The foot box of a massage chair's leg rest moves out by 200 mm on two parallel rails, 4,000 a year in all. Measured up the rail from the top of the foot box's 30 mm cross tube, which has 20 mm holes in both walls, the guide tube's mouth stands at 155 mm when the box is drawn in and at 355 mm when it is out; the guide tube is 299 mm long, with a plastic bush of 20.8 mm bore in its first 40 mm and a 26 mm bore beyond, in which a removable plastic ring, 45 mm long with a 16 mm bore, runs on the rail's upper end. Out and level, each rail carries about 140 N, 360 mm beyond the bush, and users' dust and fluff reach it.

The rail is a cantilever that slides, so I start from bright S235 bar of 20 mm, which is smooth enough to run greased in a plastic bush. Bending at the bush is 140 × 360 / 785 = 64 MPa.

The foot is turned down by 0.1 mm over 30 mm and goes through both walls of the cross tube. The two holes hold the rail square while it is welded. The sliding length stays bare, because a coating would wear off into the bush.

At the top a 16 mm spigot, 45 mm long, takes the ring against a shoulder. An M8 thread, 16 mm deep, lets a screw and washer keep it there, so the ring can be changed.

The rail ends 440 mm above the cross tube. At full stroke the ring then just reaches the bush, and the two still guide the rail over 85 mm. Drawn in, the end stays inside the guide tube.

CAD program (build123d, mm):

```python
"""Slide rail."""

import math
from functools import cache
from build123d import *

FOOT_TUBE = 30
SLIDE_D = 20
SLIDE_ENDS = (-440, 0)
GLIDE_LONG = (40, 45)
SPIGOT_D = 16
POST_THREAD = (8, 16, 21)
THREAD_PITCH = {3: 0.5, 4: 0.7, 5: 0.8, 6: 1, 8: 1.25, 10: 1.5}


def outline(corners, z=0, inset=0):
    """The closed wire through rounded corners at height z, drawn in by inset. A radius that finds no room shrinks."""
    if sum(a[0] * b[1] - b[0] * a[1] for a, b in zip(corners, [*corners[1:], corners[0]])) < 0:
        corners = corners[::-1]
    count, points = len(corners), [Vector(c[0], c[1], z) for c in corners]
    ways = [(points[(k + 1) % count] - points[k]).normalized() for k in range(count)]
    turns = [math.atan2(ways[k - 1].cross(ways[k]).Z, ways[k - 1].dot(ways[k])) for k in range(count)]
    tans = [abs(math.tan(t / 2)) for t in turns]

    def fitted(places, radii):
        room = [0.97 * (places[(k + 1) % count] - places[k]).length / max(radii[k] * tans[k] + radii[(k + 1) % count] * tans[(k + 1) % count], 1e-9)
                for k in range(count)]
        return [r * min(1, room[k - 1], room[k]) for k, r in enumerate(radii)]

    radii = fitted(points, [c[2] if len(c) > 2 else 0 for c in corners])
    points = [p + Vector(0, 0, 1).cross(ways[k - 1] + ways[k]) * (inset / (1 + math.cos(turns[k]))) for k, p in enumerate(points)]
    radii = fitted(points, [r and max(r - math.copysign(1, t) * inset, r / 4) for r, t in zip(radii, turns)])
    ends = [(p - ways[k - 1] * (radii[k] * tans[k]), p + ways[k] * (radii[k] * tans[k])) for k, p in enumerate(points)]
    edges = []
    for k, (start, end) in enumerate(ends):
        if radii[k]:
            edges.append(Edge.make_tangent_arc(start, ways[k - 1], end))
        edges.append(Edge.make_line(end, ends[(k + 1) % count][0]))
    return Wire(edges)


def turned(profile):
    """A body of revolution about z from corners (radius, z)."""
    return Solid.revolve(Face(outline(profile)).rotate(Axis.X, 90), 360, Axis.Z)


def revolved(profile, *cuts):
    with BuildPart() as part:
        add(turned(profile))
        for cut in cuts:
            add(cut, mode=Mode.SUBTRACT)
    return part.part


def tapped(at, way, d, deep, drilled):
    """A tapped blind hole: the thread, the core hole beyond it and the drill's point."""
    core = (d - THREAD_PITCH[d]) / 2
    return turned([(0, 0), (d / 2, 0), (d / 2, deep), (core, deep), (core, drilled), (0, drilled + 0.36 * core)]).moved(Location(Plane(at, z_dir=way)))


SLIDE_LONG = SLIDE_ENDS[1] - SLIDE_ENDS[0]
SLIDE_RAIL = [(0, -FOOT_TUBE), (SLIDE_D / 2 - 0.55, -FOOT_TUBE), (SLIDE_D / 2 - 0.05, 0.5 - FOOT_TUBE), (SLIDE_D / 2 - 0.05, -1), (SLIDE_D / 2, 0),
              (SLIDE_D / 2, SLIDE_LONG - GLIDE_LONG[1]), (SPIGOT_D / 2 - 0.05, SLIDE_LONG - GLIDE_LONG[1]),
              (SPIGOT_D / 2 - 0.05, SLIDE_LONG - 0.5), (SPIGOT_D / 2 - 0.55, SLIDE_LONG), (0, SLIDE_LONG)]


@cache
def make_slide_rail():
    """Bright bar, left bare and greased where it slides. Its foot goes through both walls of the foot cross, and its spigot carries the glide ring."""
    return revolved(SLIDE_RAIL, tapped((0, 0, SLIDE_LONG), (0, 0, -1), *POST_THREAD))


result = make_slide_rail()
```
